Please design the rod that a six-inch caliper pushes out of its tail to measure depth. It travels with the slider.

Datum: x from the closed jaws' faces, y from the beam's centre line, z from the slider's top face.
- Fastening: tapped M1.6 holes in the slider's top at x = 44.9, y = ±10.3. A cover leaves 1.3 mm above that face, from x = 42.5 to 47.3 (to 51.3 over the beam channel).
- Way down: a gap between the slider's lips, y = ±4.6. Beyond x = 52.3 the rod must stay below z = -0.6.
- Beam channel: y = -2.7 to 4.5. A rack in it reaches up to z = -2.24, and a plate bridges it at z = -0.84.
- The beam ends at x = 219; closed, the rod ends flush with it.

It comes out by up to 158 mm, must enter 8 mm holes, and should survive 5 N from the side. Sweaty hands. 30,000 a year.

Between rack and bridging plate there is 1.4 mm of height, so the rod is a strip 1 mm thick. It is 6.8 mm wide, with 0.2 mm free each side in the channel, and its corners pass an 8 mm hole. The last 6 mm narrow to 2.8 mm for corners and small steps.

Fully out, 5 N across the flat gives 5 x 158 / 1.13 = 700 MPa. Soft stainless would stay bent, so it is 420 hardened to about 50 HRC.

The strip's underside lies 2 mm below the slider's top. A 35° crank with 1.5 mm inner radii lifts it between the lips to a cross head, 4.4 mm wide and 24.5 mm long, which rests on the slider. Two countersunk holes locate it there and keep the screw heads under the cover.

It is stamped, cranked, drilled and hardened. The tip is left long and ground flush, which takes out the errors of the crank and the holes.

The model, in FreeCAD:

```python
"""Depth rod. It is cranked up between the lips to a cross head, which two countersunk screws locate on the slider.
Here z starts at the strip's underside, 1.99 mm below the slider's top face; x and y are the brief's"""

from math import radians, tan
import FreeCAD as App
import Part
from FreeCAD import Vector

BEAM_T = 3.6
TAIL = 219
FIELD_DEEP = 0.15
CHANNEL_LOW, CHANNEL_HIGH = -2.7, 4.5
BACK = 1.2
PLAY = 0.04
LIP_T = 0.8
SLIDER_W = 24.5
SIDE = SLIDER_W / 2
FACE = BACK + BEAM_T
TOP = FACE + PLAY + LIP_T
SCREW_Y = 10.3
SMALL_HOLE = 1.8
SINK_D = 3.2
ROD_W, ROD_T, ROD_TIP_W = 6.8, 1, 2.8
ROD_X, ROD_HEAD_L, ROD_TIP_L, CRANK_X, CRANK_ANGLE, CRANK_R = 44.9, 4.4, 6, 48.5, 35, 1.5
ROD_Y, ROD = (CHANNEL_LOW + CHANNEL_HIGH) / 2, FACE - FIELD_DEEP - ROD_T
CRANK_H = TOP - ROD
CRANK_L = CRANK_H / tan(radians(CRANK_ANGLE))
ROD_SCREWS = [(ROD_X, y) for y in (-SCREW_Y, SCREW_Y)]
DIAL_X = 26


def prism(points, direction):
    return Part.Face(Part.makePolygon(points + points[:1])).extrude(direction)


# Outline from above, with all corners rounded except those at the tail
low, high, shoulder = ROD_Y - ROD_W / 2, ROD_Y + ROD_W / 2, TAIL - ROD_TIP_L
start, neck = ROD_X - ROD_HEAD_L / 2, ROD_X + ROD_HEAD_L / 2
outline = prism(
    [Vector(x, y, 0) for x, y in [
        (start, -SIDE), (neck, -SIDE), (neck, low), (TAIL, low), (TAIL, low + ROD_TIP_W), (shoulder, low + ROD_TIP_W), (shoulder, high),
        (neck, high), (neck, SIDE), (start, SIDE),
    ]],
    Vector(0, 0, CRANK_H + ROD_T),
)
corners = [
    e for e in outline.Edges
    if abs(e.tangentAt(e.FirstParameter).z) > 0.99 and e.CenterOfMass.x < TAIL - 0.1
]
outline = outline.makeFillet(0.6, corners)

# Side view of the cranked strip; its corners lie a little to either side of the middle line's
shift = ROD_T / 2 * tan(radians(CRANK_ANGLE / 2))
crank_end = CRANK_X + CRANK_L
side = prism(
    [Vector(x, -SLIDER_W, z) for x, z in [
        (DIAL_X, CRANK_H), (CRANK_X - shift, CRANK_H), (crank_end - shift, 0), (TAIL, 0),
        (TAIL, ROD_T), (crank_end + shift, ROD_T), (CRANK_X + shift, CRANK_H + ROD_T), (DIAL_X, CRANK_H + ROD_T),
    ]],
    Vector(0, 2 * SLIDER_W, 0),
)
for x, z, radius in [
    (CRANK_X - shift, CRANK_H, CRANK_R),
    (CRANK_X + shift, CRANK_H + ROD_T, CRANK_R + ROD_T),
    (crank_end + shift, ROD_T, CRANK_R),
    (crank_end - shift, 0, CRANK_R + ROD_T),
]:
    corner = min(side.Edges, key=lambda e: e.CenterOfMass.distanceToPoint(Vector(x, 0, z)))
    side = side.makeFillet(radius, [corner])

result = outline.common(side)
for x, y in ROD_SCREWS:
    hole = Part.makeCylinder(SMALL_HOLE / 2, CRANK_H + ROD_T, Vector(x, y, 0))
    sink = Part.makeCone(SINK_D / 2, 0, SINK_D / 2, Vector(x, y, CRANK_H + ROD_T), Vector(0, 0, -1))
    result = result.cut(hole.fuse(sink))
result = result.removeSplitter()
Part.show(result)
```
